Design the housing that joins motor, gears and screw in a loader's electric cylinder; four a year. Datum: screw axis, and z from the foot-side end plate's face, in mm.

- Three spur gears in line, 170, 62.5 and 60 over the tips, on axes at x 0, 111.25 and 167.5, run between z 18 and 48. The middle one turns on a fixed 20 mm axle.
- The screw's thrust bearing has an outer ring 110 × 25, seated at z 81.5; its 95 mm washers turn below and above.
- The motor's flange, 142 square, sits at z 76 on x 167.5: pilot 130 × 3.5, four M10 on a 165 circle.
- The barrel's cover sits at z 110, with eight M10 on a 138 circle. Its spigot reaches 3.5 mm into the bearing's bore and clamps the ring.
- The end plate sits at z 0, with six M12 at x ±72, y ±72 and x 220, y ±52, and a 10 mm dowel at x 165, y 58.

The rod pushes and pulls up to 145 kN, all of it through this housing to the end plate. The gears run in grease; rain and mud outside.

One solid part should hold bearing, axle and motor, since the gears mesh only if their axes stay put under 145 kN. I mill it from a 7075-T6 block, 336 × 190 × 110 mm. A welded steel case would need the same milling afterwards, and weigh far more.

It takes two set-ups. Thrust seat and motor pilot are cut in the same one, so their 167.5 mm spacing doesn't depend on re-clamping. The gear pockets, 51 mm deep, and the axle's blind hole come from the other side. Both meshes hang on that hole, so the second set-up must be clocked from the thrust bore.

When the rod pushes, the bearing's ring presses on a ledge between bores of 110 and 97 mm: 145,000 / 2,113 mm² = 69 MPa. When it pulls, eight M10 threads hold the barrel's cover and six M12 threads the end plate, all 26 mm deep. The four M12 round the screw take nearly all of the end plate's pull, about 145 / 4 = 36 kN each; the two at x 220 are too far off to help much.

Gear tips have at least 2.5 mm of room. The wall beside the large gear is down to 7.5 mm, but the screws stand in the full corners. Past the bearing the block steps down to the motor's face.

The model, in CadQuery:

```python
"""Gear case. Here z = 0 is the cylinder's foot pin; the end plate's face, the brief's z 0, lies at z = 86."""

import math
import cadquery as cq


def polar(radius, angle, centre=(0, 0)):
    return (centre[0] + radius * math.cos(math.radians(angle)), centre[1] + radius * math.sin(math.radians(angle)))


def ring(count, radius, first=0, centre=(0, 0)):
    return [polar(radius, first + k * 360 / count, centre) for k in range(count)]


def corners(x, y):
    return [(a * x, b * y) for a in (-1, 1) for b in (-1, 1)]


TAP_DRILL = {3: 2.5, 4: 3.3, 5: 4.2, 6: 5, 8: 6.8, 10: 8.5, 12: 10.2, 16: 14, 20: 17.5}
PITCH = {3: 0.5, 4: 0.7, 5: 0.8, 6: 1, 8: 1.25, 10: 1.5, 12: 1.75, 16: 2, 20: 2.5}
MODULE = 2.5
PINION_TEETH = 22
IDLER_TEETH = 23
WHEEL_TEETH = 66
IDLER_X = MODULE * (WHEEL_TEETH + IDLER_TEETH) / 2
MOTOR_X = IDLER_X + MODULE * (IDLER_TEETH + PINION_TEETH) / 2
CASE_Z = 86
POCKET_Z = 137
THRUST_Z = 139
MOTOR_Z = 162
CASE_TOP = 196
CASE_HALF, CASE_NOSE, CASE_NOSE_HALF, CASE_STEP, CASE_R, GEAR_ROOM = 95, 241, 71, 88, 14, 2.5
THRUST_D = 110
THRUST_W = 82
THRUST_RING_W = 25
THRUST_SHOULDER = 97
THRUST_RING_Z = THRUST_Z + (THRUST_W - THRUST_RING_W) / 2
END_SCREWS, BARREL_SCREWS, CASE_DOWEL = corners(72, 72) + [(220, -52), (220, 52)], ring(8, 69, 22.5), (165, 58)
SERVO_PILOT = 130
SERVO_PILOT_H = 3.5
SHAFT_HOLE = 64
SERVO_SCREWS = ring(4, 165 / 2, 45, (MOTOR_X, 0))
AXLE_D = 20
DOWEL_D = 10
AXLE_SEAT_DEPTH = 15


def rod(diameter, low, high, centre=(0, 0)):
    return cq.Workplane("XY", origin=(*centre, low)).circle(diameter / 2).extrude(high - low)


def turned(*points):
    """(radius, z) points, revolved about z."""
    return cq.Workplane("XZ").polyline(points).close().revolve(360, (0, 0, 0), (0, 1, 0))


def drilled(diameter, depth, point=0.18):
    """A blind hole down from z = 0, with the drill's point: 0.18 diameters at 140 degrees, 0.3 at 118."""
    return turned((0, 0), (diameter / 2, 0), (diameter / 2, -depth), (0, -depth - point * diameter))


def tapped(d, depth):
    """A blind tapped hole down from z = 0, drilled three pitches deeper."""
    r, deep = TAP_DRILL[d] / 2, depth + 3 * PITCH[d]
    return turned((0, 0), (d / 2, 0), (d / 2, -depth), (r, -depth), (r, -deep), (0, -deep - 0.36 * r))


def on(tool, points, z=0, flip=False):
    if flip:
        tool = tool.rotate((0, 0, 0), (1, 0, 0), 180)
    return cq.Workplane("XY", origin=(0, 0, z)).pushPoints(points).eachpoint(lambda loc: tool.val().moved(loc), True)


def case_blank():
    half = [(-CASE_HALF, CASE_HALF), (CASE_STEP, CASE_HALF), (CASE_NOSE, CASE_NOSE_HALF)]
    return (
        cq.Workplane("XY", origin=(0, 0, CASE_Z))
        .polyline(half + [(x, -y) for x, y in half[::-1]])
        .close()
        .extrude(CASE_TOP - CASE_Z)
        .edges("|Z")
        .fillet(CASE_R)
    )


def gear_pockets():
    """Round the screw's gear, and round idler and pinion."""
    width = MODULE * (IDLER_TEETH + 2) + 2 * GEAR_ROOM
    start = IDLER_X / 2
    train = (
        cq.Workplane("XY", origin=((start + MOTOR_X) / 2, 0, CASE_Z))
        .slot2D(MOTOR_X - start + width, width)
        .extrude(POCKET_Z - CASE_Z)
    )
    return rod(MODULE * (WHEEL_TEETH + 2) + 2 * GEAR_ROOM, CASE_Z, POCKET_Z).union(train)


CASE_THREADS = {"end": (12, 26), "barrel": (10, 26), "motor": (10, 22)}  # diameter, depth
DOWEL_DEPTH, PILOT_DEPTH = 16, SERVO_PILOT_H + 0.5

step = cq.Workplane("XY", origin=(CASE_STEP, 0, MOTOR_Z)).box(400, 400, CASE_TOP - MOTOR_Z, centered=(False, True, False))

result = (
    case_blank()
    .cut(step)
    .cut(gear_pockets())
    .cut(rod(THRUST_SHOULDER, POCKET_Z, THRUST_RING_Z))
    .cut(rod(THRUST_D, THRUST_RING_Z, CASE_TOP))
    .cut(rod(AXLE_D, POCKET_Z, POCKET_Z + AXLE_SEAT_DEPTH, (IDLER_X, 0)))
    .cut(rod(SHAFT_HOLE, POCKET_Z, MOTOR_Z, (MOTOR_X, 0)))
    .cut(rod(SERVO_PILOT, MOTOR_Z - PILOT_DEPTH, MOTOR_Z, (MOTOR_X, 0)))
    .cut(on(tapped(*CASE_THREADS["end"]), END_SCREWS, CASE_Z, True))
    .cut(on(drilled(DOWEL_D, DOWEL_DEPTH), [CASE_DOWEL], CASE_Z, True))
    .cut(on(tapped(*CASE_THREADS["barrel"]), BARREL_SCREWS, CASE_TOP))
    .cut(on(tapped(*CASE_THREADS["motor"]), SERVO_SCREWS, MOTOR_Z))
)
```
